This shell holds the elbow joint of a robot arm and ties it to the upper arm. The datum is where joint axis z crosses arm axis x. A gear unit and bearing plate, both Ø110, seat at z = −20 with twelve M4 × 35 screws on Ø102 that reach 8 mm past it. The stator, Ø82, spans z = −15 to 7; its leads leave toward the arm at z = 9 with their plug on. An end plate with a Ø80 spigot rests at z = 15, with three M3 screws on Ø88. A Ø112 × 8 seal enters at z = −66. A cap covers the other end, on a plane through z = 38 that rises 22° toward the arm. At x = 77 the arm's collar brings a Ø85 pilot bore, sixteen face teeth with 30° flanks out to Ø98, and a vee clamp. A Ø3 × 10 pin, pressed into this shell at z = −38, stands out 5 mm into a Ø3.4 hole in the collar, so that the arm goes on at one tooth only. Bending reaches 400 N m; 4,000 a year, splash-proof.

Gear, motor and arm must share one stiff piece, so I cast it in A356 and machine the seats. The port's room is 110.6 mm wide behind a Ø69 opening, which needs a sand core; a gravity die with cores suits this volume.

The port's 4.7 mm wall sees 400,000 / (π × 57.65² × 4.7) = 8 MPa, so strength does not set it. The barrel's wall is 4 mm at the mouth. A 10 mm bulkhead takes the M4 screws in full thread. From it rises a motor cup with a 7 mm wall.

The seats step down from the output end, Ø112, Ø110, Ø82.1 and Ø80, so one tool direction reaches them all. The stator's seat leaves 0.05 mm a side for adhesive. A 12 mm slot, open at the cup's top, lets the leads be laid in with their plug on. The port's end carries the matching tooth gaps, the pin's reamed hole, an O-ring groove and the clamp's groove.

The part in FreeCAD (millimetres):

```python
"""Medium housing."""

import math
import FreeCAD as App
import Part
from FreeCAD import Vector

PITCH = {3: 0.5, 4: 0.7}
LEAD_IN = -0.5  # a negative third number at a corner is a chamfer, a positive one a radius
EDGE, EDGE_RUN = 0.3, 1.2  # cut edges that a hand meets are broken; beside a cast skin the tool runs on past its scatter
BOND = 0.05
CLOSE = 0.005
GUIDE = 0.08
ORIGIN = Vector(0, 0, 0)
UP = Vector(0, 0, 1)
DOWN = Vector(0, 0, -1)
OUT = Vector(1, 0, 0)
FLANK = math.tan(math.radians(30))
TEETH = 16
TOOTH_ROOT = 0.3
HOLLOW_FLOOR = -2.6
HOLLOW_WIDTH = 3.2
SOCKET_LIP = -4.5
LIP_HEIGHT = 3
SOCKET_BACK = -9
PLUG_BACK = 6
PILOT_LENGTH = 3.5
HOLLOW_GAP = 0.4
SEAM_PIN, SEAM_PIN_LENGTH, SEAM_PIN_OUT = 3, 10, 5  # at any other tooth this pin holds the faces 4.5 apart, and the clamp's vee gathers only 3.5
CORD, GLAND_Z, GLAND_WIDTH, GLAND_DEPTH = 1.5, 0.5, 1.85, 1.2  # the pilot's O-ring, squeezed by a fifth

# Toothed flanges in a split vee clamp.
seam_r, lip, pilot = 60, 49, 42.5
neck = lip - LIP_HEIGHT
bore = pilot - 8
pin_r = pilot - 4.5

BEARING_LIP = 1
LEAD_SLOT_R = 3
GEAR_SCREWS = 12

# What follows from a motor shaft's size
bearing_w = 7
plate = 5
lead = 3  # one phase of the motor

# One size of joint. z is its axis, with the output below and the cap above; the side port points along +x at z = 0.
r, wall, blend = 60.5, 4, 5
output, port = -72, 77  # seam faces
rim, rim_slope = 38, 22  # the cap's seat: height on the axis, slope
gear_r = 55
fixed_circle = 51
screw = 4
widths = (14, 10, 20.7, 3.3, 4)  # output flange, circular spline, output bearing, flexspline brim, front plate
bulkhead = 10
stator_r = 41
stack = 22
winding = 4
nose_seal = (56, 8)  # between output flange and housing: outer radius, width
plate_screws = (90, 180, 330)  # angles of the rear plate's screws in the motor cup
nose = output + PLUG_BACK
brim_z = output + sum(widths[:3])
ledge = output + sum(widths)
stack_z = ledge + 1 + winding  # the winding reaches down beside the front plate's hub
stack_top = stack_z + stack
rear_z = stack_top + winding + 1
deck = rear_z + BEARING_LIP + bearing_w
cup_top = deck - plate
cup_r = stator_r + 7
mouth = r - wall
lead_z = stack_top + 2


def polar(r, angle, z=0):
    return Vector(r * math.cos(math.radians(angle)), r * math.sin(math.radians(angle)), z)


def spaced(count, first=0):
    return [first + 360 * k / count for k in range(count)]


def eased(points):
    """A closed outline with its corners rounded or chamfered: each point, with the centre of the arc that reaches it."""
    out = []
    for before, here, after in zip([points[-1], *points[:-1]], points, [*points[1:], points[0]]):
        p, size = Vector(here[0], 0, here[1]), here[2] if len(here) > 2 else 0
        a, b = ((Vector(q[0], 0, q[1]) - p).normalize() for q in (before, after))
        half = math.acos(max(-1, min(1, a.dot(b)))) / 2
        if size > 0:
            run = size / math.tan(half)
            out += [(p + a * run, None), (p + b * run, p + (a + b).normalize() * (size / math.sin(half)))]
        else:
            out += [(p - a * size, None), (p - b * size, None)] if size else [(p, None)]
    return out


def outline(points):
    """A face in the XZ plane."""
    path = eased(points)
    edges = []
    for (start, _), (end, centre) in zip([path[-1], *path[:-1]], path):
        if centre is None:
            edges.append(Part.makeLine(start, end))
        else:
            middle = centre + ((start + end) * 0.5 - centre).normalize() * (start - centre).Length
            edges.append(Part.Arc(start, middle, end).toShape())
    return Part.Face(Part.Wire(edges))


def turned(points, axis=UP):
    return outline(points).revolve(ORIGIN, axis, 360)


def band(inner, outer, low, high):
    return [(inner, low), (outer, low), (outer, high), (inner, high)]


def edge_break(r, z, into):
    """What is turned off the edge between a face and the cast skin; into is +1 where the metal lies above the face."""
    before, after = z - into * EDGE, z + into * EDGE_RUN
    return [(r - 2 * EDGE, before), (r - EDGE + EDGE_RUN, after), (r + 3, after), (r + 3, before)]


def drilled(at, along, d, depth, thread=0, blind=False):
    """A hole: thread is its tapped length."""
    r = d / 2
    core = round(d - PITCH[d], 1) / 2 if thread else r
    side = [(r, thread), (core, thread), (core, depth)] if 0 < thread < depth else [(r, depth)]
    hole = turned([(0, -0.5), (r, -0.5), *side, (0, depth + 0.6 * core * blind)])
    return hole.transformed(App.Placement(at, App.Rotation(UP, along)).toMatrix())


def tapped(at, along, d, thread):
    return drilled(at, along, d, thread + 2 * PITCH[d], thread, blind=True)


def socket_section():
    """The end of a port, with the clamp's groove and the pilot's gland."""
    guide = pilot - GUIDE
    return [(0, SOCKET_BACK), (0, PILOT_LENGTH), (guide, PILOT_LENGTH, LEAD_IN),
            (guide, GLAND_Z + GLAND_WIDTH), (pilot - GLAND_DEPTH, GLAND_Z + GLAND_WIDTH), (pilot - GLAND_DEPTH, GLAND_Z), (guide, GLAND_Z),
            (guide, 0), (lip, 0), (lip, SOCKET_LIP), (neck, SOCKET_LIP - LIP_HEIGHT * FLANK), (neck, SOCKET_BACK)]


def tooth_half(z):
    """Half a tooth's width at height z. All teeth are alike, so their flanks make one seat; tips and roots stay clear."""
    return HOLLOW_WIDTH / 2 + (z - HOLLOW_FLOOR) / FLANK


def tooth_prisms():
    low, high = tooth_half(HOLLOW_FLOOR), tooth_half(TOOTH_ROOT)
    flanks = outline([(-low, HOLLOW_FLOOR), (low, HOLLOW_FLOOR), (high, TOOTH_ROOT), (-high, TOOTH_ROOT)])
    flanks = flanks.rotated(ORIGIN, UP, 90).translated(OUT * (pilot + HOLLOW_GAP))
    prism = flanks.extrude(OUT * (lip - pilot + 1))
    return [prism.rotated(ORIGIN, UP, angle) for angle in spaced(TEETH)]


def socket():
    """A seam's socket, its face at z = 0."""
    pin = drilled(Vector(pin_r, 0, PILOT_LENGTH), DOWN, SEAM_PIN, SEAM_PIN_LENGTH - SEAM_PIN_OUT + 1, blind=True)
    return turned(socket_section()).cut([*tooth_prisms(), pin])


def housing_skin():
    """A barrel with a side port, blended where they meet."""
    barrel = turned(band(0, r, nose - 10, r + 30)).rotated(ORIGIN, UP, 180)
    tee = barrel.fuse(turned(band(0, port + 10, 0, seam_r), OUT))
    return tee.makeFillet(blend, [e for e in tee.Edges if isinstance(e.Curve, Part.BSplineCurve)])


def port_room(wall):
    """The cast room behind a socket, and the bore through it: x, then radius"""
    end = port + SOCKET_BACK - 6
    return [(0, 0), (0, seam_r - wall), (end, seam_r - wall, 3), (end, bore), (port + 30, bore), (port + 30, 0)]


def housing_room(stock=2):
    """The room as cast: gear chamber, bulkhead, motor cup and mouth with their machining stock, and the port"""
    chamber, floor = gear_r - stock, ledge + bulkhead
    under, over, cup_bore = ledge - stock, cup_top + stock, stator_r - 0.5 - stock
    barrel = turned([(0, nose - 30), (chamber, nose - 30), (chamber, under + 0.1, 3), (cup_bore + 1, under + 0.1), (cup_bore + 1, floor - 0.1),
                     (mouth, floor - 0.1, 3), (mouth, r + 35), (0, r + 35)])
    barrel = barrel.rotated(ORIGIN, UP, 20)  # its seam falls in the port's opening
    cup = turned([(cup_bore, under), (mouth + 2, under, 1.5), (mouth + 2, floor, 1.5), (cup_r, floor, 3), (cup_r, over), (cup_bore, over)])
    return turned(port_room(wall + 0.7), OUT).fuse(barrel).cut(cup.rotated(ORIGIN, UP, 180))


def housing_bores():
    """Seal seat, gear seat, stator seat and the rear plate's pilot, from the nose inward. The gear seat centres both the reducer and the front plate."""
    seal_r, width = nose_seal
    return [(seal_r + 0.5, nose), (seal_r, nose + 1), (seal_r, nose + width), (gear_r + 0.5, nose + width),
            (gear_r + 0.5, brim_z - 9), (gear_r + CLOSE, brim_z - 8), (gear_r + CLOSE, ledge),
            (stator_r + BOND, ledge, LEAD_IN), (stator_r + BOND, stack_top), (stator_r - 1, stack_top), (stator_r - 1, cup_top)]


def gear_spots(z):
    return [polar(fixed_circle, a, z) for a in spaced(GEAR_SCREWS, 15)]


def plate_spots(z):
    return [polar(cup_r - 4, a, z) for a in plate_screws]


def housing_holes():
    return [*(drilled(p, UP, screw, bulkhead + 1, thread=bulkhead + 1) for p in gear_spots(ledge)),
            *(tapped(p, DOWN, 3, 7.5) for p in plate_spots(cup_top))]


def lead_slot():
    """Open at the top of the motor cup, so that the motor's lead is laid in with its plug on: y and z."""
    half, floor = max(2 * lead, LEAD_SLOT_R + 0.5), lead_z - LEAD_SLOT_R
    return [(-half, cup_top + 1), (-half, floor, LEAD_SLOT_R), (half, floor, LEAD_SLOT_R), (half, cup_top + 1)]


port_frame = App.Placement(Vector(port, 0, 0), App.Rotation(Vector(0, 1, 0), 90)).toMatrix()

# The skin ends at the nose, behind the socket and at the sloping rim
slope = math.tan(math.radians(rim_slope))
shoulder = port + SOCKET_BACK
side = outline([(-100, nose), (shoulder, nose), (shoulder, rim + shoulder * slope), (-100, rim - 100 * slope)])
casting = housing_skin().common(side.translated(Vector(0, -100, 0)).extrude(Vector(0, 200, 0)))
casting = casting.fuse(socket().transformed(port_frame))

casting = casting.cut(housing_room())
casting = casting.cut(turned([(0, nose), *housing_bores(), (cup_r + 1, cup_top), (cup_r + 1, r + 35), (0, r + 35)]))
casting = casting.cut(outline(lead_slot()).rotated(ORIGIN, UP, 90).extrude(OUT * (cup_r + 1)))
casting = casting.cut(turned(edge_break(r, nose, 1)).rotated(ORIGIN, UP, 180))
casting = casting.cut(turned(edge_break(seam_r, SOCKET_BACK, -1)).transformed(port_frame))
casting = casting.cut(housing_holes())

result = casting
Part.show(result)
```
